Six power transistors in a converter shed heat through their circuit board. This part collects it and passes it to a cast housing.

- The housing offers a flat land, 130 mm long and only 5 mm wide, with M3 threads on its centre line, 24 mm either side of the middle.
- The transistors lie in a row 108 mm long between outer centres, parallel to the land and 2.5 mm to one side of its centre line.
- The board is 5.1 mm from the land. A soft insulating pad, 1.5 mm thick, lies against the board and works best squeezed by about a quarter.
- Heat is at most 52 W. The part itself should add no more than 3 K.
- Nothing may pierce the pad: the board behind it is live and the housing earthed.
- Capacitors leave 134 mm for the length, and chokes begin 10 mm from the land's centre line.
- 8,000 a year.

The space between board and land sets the thickness. A 4 mm bar leaves 1.1 mm for the pad, which is the quarter's squeeze it wants.

The shape is a plain rectangle, so extruded 6063 flat bar, 15 × 4 mm, is sawn to 130 mm and drilled in a jig. It covers the whole land and runs 11 mm past the outer transistors' centres. Its 15 mm width reaches 5 mm beyond the transistor row on the near side and stays 2.5 mm clear of the chokes.

If all 52 W leaves through the 130 × 5 mm land, the flux is 0.08 W/mm². Across 4 mm of aluminium at 0.2 W/mm K that costs 1.6 K, plus a little for the sideways flow.

Two M3 screws hold it, 48 mm apart. Their 7 mm countersinks are on the pad's side, so the heads lie below the surface. Tumbling takes off the burrs that could cut the pad.

CAD program (FreeCAD, mm):

```python
"""Bridge spreader."""

import FreeCAD as App
import Part
from FreeCAD import Vector

SPREADER_T = 4
SPREADER_SINK = 7
PHASE_PITCH = 48
LAND_L = 130
BRIDGE_W = 15
BRIDGE_HOLES = [(s * PHASE_PITCH / 2, 0) for s in (-1, 1)]
M3_HOLE = 3.4


def spreader(length, width, thickness, holes):
    """A length of flat bar. z = 0 faces the board, and the screws' heads lie under it."""
    bar = Part.makeBox(length, width, thickness, Vector(-length / 2, -width / 2, 0))
    sink_r = SPREADER_SINK / 2
    for x, y in holes:
        at = Vector(x, y, 0)
        bar = bar.cut(Part.makeCylinder(M3_HOLE / 2, thickness, at))
        # 90 degree countersink: as deep as its radius
        bar = bar.cut(Part.makeCone(sink_r, 0, sink_r, at))
    return bar


BRIDGE_SPREADER = (LAND_L, BRIDGE_W, SPREADER_T, BRIDGE_HOLES)

result = spreader(*BRIDGE_SPREADER)
Part.show(result)
```
